- Job: close the back and sides of a hanging 230 V power strip, and pass its weight to the rack.
- x runs from the cord end, y from the centre line, depth from the outlet face (mm).
- It covers an inner channel 1619 long and 53.0 wide. That channel has M3 threads on both sides at x 279, 646 and 1171, depth 8.5. End plates inside have M3 threads at x 12 and 1607, depth 20.
- The side screws are countersunk M3 on toothed washers.
- Insulated terminals reach depth 37.7; keep at least 4 mm from them to metal.
- Two rack pegs sit on the back at x 31.5 and 1587.5, y 0, each on an M3 clinch nut with a 4.2 shank, 0.9 long.
- End brackets need M4 threads in the back at x 12 and 1607, y ±15.
- Room: 65 wide, 50 deep.
- Load: 220 N downward, perhaps all on one peg. Yearly need: 20,000.

The terminals fix the depth. At 44 mm outside, in 1.2 mm sheet, the back's inner face lies at 42.8 mm and leaves 5.1 mm to them. The width is 56 mm, which gives 0.3 mm a side over the inner channel for powder and brake tolerance.

It is DC01 steel, punched flat on the turret and bent twice, so everything has one thickness and one bend radius. If one peg takes all 220 N, the bearing stress at its 4.2 mm hole, where the nut's shank fills only 0.9 mm of the sheet, is 220 / (4.2 x 0.9) = 58 MPa, low for this steel.

The ten side holes are countersunk to 6 mm, so the screw heads barely stand out. The 90 degree cone is only 0.85 mm deep and leaves some straight wall below it. The four M4 bracket threads are in collars drawn inward, which gives 2.4 mm of thread and keeps the back flat against the rack.

CAD program (OpenSCAD, mm):

```openscad
/* Rear channel. z = 0 is the outlet face, and depth runs toward -z. */

$fn = 96;

LENGTH = 1619;
WIDTH = 56;
DEPTH = 44;
T = 1.2;  // steel sheet, also its inside bend radius
SINK_D = 6;
SINK_HOLE = 4.3;
COLLAR_H = 1.2;  // drawn and tapped
SIDE_SCREWS = [for (x = [279, 646, 1171]) [x, -8.5]];
END_SCREW = [12, -20];
END_SCREWS = [END_SCREW, [LENGTH - END_SCREW[0], END_SCREW[1]]];
BRACKET_THREAD = 4;
BRACKET_HOLES = [for (x = [12, LENGTH - 12], y = [-15, 15]) [x, y]];  // in the back, for the kit's end brackets
PEG_PITCH = 1556;
CLINCH_HOLE = 4.2;
PEGS = [(LENGTH - PEG_PITCH) / 2, (LENGTH + PEG_PITCH) / 2];

eps = 0.01;

// Rectangle standing on y = 0, with its two lower corners rounded
module trough(width, height, r) {
    hull() {
        for (s = [-1, 1])
            translate([s * (width / 2 - r), r])
                circle(r = r);
        translate([-width / 2, r])
            square([width, height - r]);
    }
}

// Bent sheet, open at the top and at both ends
module sheet() {
    rotate([90, 0, 90])
        linear_extrude(LENGTH)
            translate([0, -DEPTH])
                difference() {
                    trough(WIDTH, DEPTH, 2 * T);
                    translate([0, T])
                        trough(WIDTH - 2 * T, DEPTH, T);
                }
}

// Countersunk hole through the sheet, from z = 0 up
module sink_hole() {
    translate([0, 0, -eps]) {
        cylinder(h = T + 2 * eps, d = SINK_HOLE);
        cylinder(h = SINK_D / 2 + eps, r1 = SINK_D / 2 + eps, r2 = 0);
    }
}

difference() {
    union() {
        sheet();

        // Collars drawn inward from the back
        for (p = BRACKET_HOLES)
            translate([p[0], p[1], -DEPTH])
                cylinder(h = T + COLLAR_H, d = BRACKET_THREAD + T);
    }

    // Countersunk screw holes in both side walls, from outside
    for (s = [-1, 1], p = concat(SIDE_SCREWS, END_SCREWS))
        translate([p[0], s * WIDTH / 2, p[1]])
            rotate([s * 90, 0, 0])
                sink_hole();

    // Clinch holes for the pegs
    for (x = PEGS)
        translate([x, 0, -DEPTH - eps])
            cylinder(h = T + 2 * eps, d = CLINCH_HOLE);

    // Thread holes through the collars
    for (p = BRACKET_HOLES)
        translate([p[0], p[1], -DEPTH - eps])
            cylinder(h = T + COLLAR_H + 2 * eps, d = BRACKET_THREAD);
}
```
